We need 40 brackets a year to fix the ends of air muscles to a cloth harness.

Datum: the middle of the muscle's end sleeve, on its axis. The sleeve is 32 mm in diameter and 26 mm long. A shoulder 17 mm across sits 38 mm along the axis, with an M10 stud beyond it that takes a nut. Behind the shoulder the end widens to 25 mm within 2 mm.

The cloth lies beside the sleeve, parallel to the axis. Four M4 button-head screws (heads 7.6 mm) go through it into a plate behind, at ±21 mm across and ±11 mm along from the datum.

The stud pulls with 230 N in use and 1,000 N if a valve sticks, back along the muscle. Keep the muscle close to the body, and leave no sharp corners. It will meet sweat.

The pull runs beside the cloth, so the part is an L: wings flat on the cloth and a lug turned up for the stud. The sleeve lies directly on the 5 mm wings, which puts the axis 21 mm from the cloth, the least this sheet allows.

The wings are 56 × 36 mm. Seen from the front, the screw heads clear the sleeve by 1.2 mm, so a straight key reaches them. A tongue narrows from 32 to 25 mm towards the lug, and there bending is worst: 1,000 × 18.5 / (25 × 5²/6) = 178 MPa, plus 8 MPa of compression. 5052-H32 yields near 193 MPa and bends without cracking at 1.5 times its thickness. In 4 mm sheet the bending would reach about 270 MPa.

The 7.5 mm inner bend radius ends just where the 17 mm shoulder begins.

Laser cutting and one bend need no die of their own. The 10.5 mm stud hole is drilled afterwards in a jig resting on the wings, so bend error does not shift the axis. Corners are rounded, and the part is tumbled. It stays bare, as 5052 resists sweat well.

The part in CadQuery (millimetres):

```python
"""Bracket. In the frame of a muscle's end: the sleeve lies on the wings, and the lug takes the stud."""

import cadquery as cq

SLEEVE_D = 32
FLANGE_END = 38
PLATE_T, BEND_R = 5, 7.5
WING_SPAN, WING_L, WING_R = 56, 36, 3
TONGUE_ROOT, LUG_W, LUG_OVER, LUG_HOLE = 32, 25, 11, 10.5
ANCHOR_PITCH = (42, 22)
ANCHOR_HOLE = 4.5
STAND_OFF = SLEEVE_D / 2 + PLATE_T  # muscle's axis to the cloth


def bracket_outline(length):
    """The bracket's face, anticlockwise, from the wings to the given length along the tongue."""
    half = [(WING_SPAN / 2, -WING_L / 2, WING_R), (WING_SPAN / 2, WING_L / 2, WING_R), (TONGUE_ROOT / 2, WING_L / 2, WING_R), (LUG_W / 2, FLANGE_END - BEND_R - 4, 10), (LUG_W / 2, length, WING_R)]
    return half + [(-x, z, r) for x, z, r in half[::-1]]


top, back = SLEEVE_D / 2, FLANGE_END + PLATE_T
outline = bracket_outline(back + 10)

face = cq.Workplane("XZ").polyline([c[:2] for c in outline]).close().extrude(STAND_OFF, both=True)
for x, z, r in outline:
    face = face.edges("|Y").edges(cq.selectors.NearestToPointSelector((x, 0, z))).fillet(r)

section = [(top, -WING_L / 2), (STAND_OFF, -WING_L / 2), (STAND_OFF, back), (-LUG_OVER, back), (-LUG_OVER, FLANGE_END), (top, FLANGE_END)]
bracket = (
    cq.Workplane("YZ")
    .polyline(section)
    .close()
    .extrude(WING_SPAN / 2, both=True)
    .edges("|X")
    .edges(cq.selectors.NearestToPointSelector((0, top, FLANGE_END)))
    .fillet(BEND_R)
    .edges("|X")
    .edges(cq.selectors.NearestToPointSelector((0, STAND_OFF, back)))
    .fillet(BEND_R + PLATE_T)
    .intersect(face)
    .edges("|Z")
    .edges("<Y")
    .fillet(WING_R)
)
bracket = (
    bracket.copyWorkplane(cq.Workplane("XY", origin=(0, 0, back)))
    .pushPoints([(0, 0)])
    .hole(LUG_HOLE, PLATE_T)
    .copyWorkplane(cq.Workplane("XZ", origin=(0, top, 0)))
    .rarray(*ANCHOR_PITCH, 2, 2)
    .hole(ANCHOR_HOLE, PLATE_T)
)

result = bracket
```
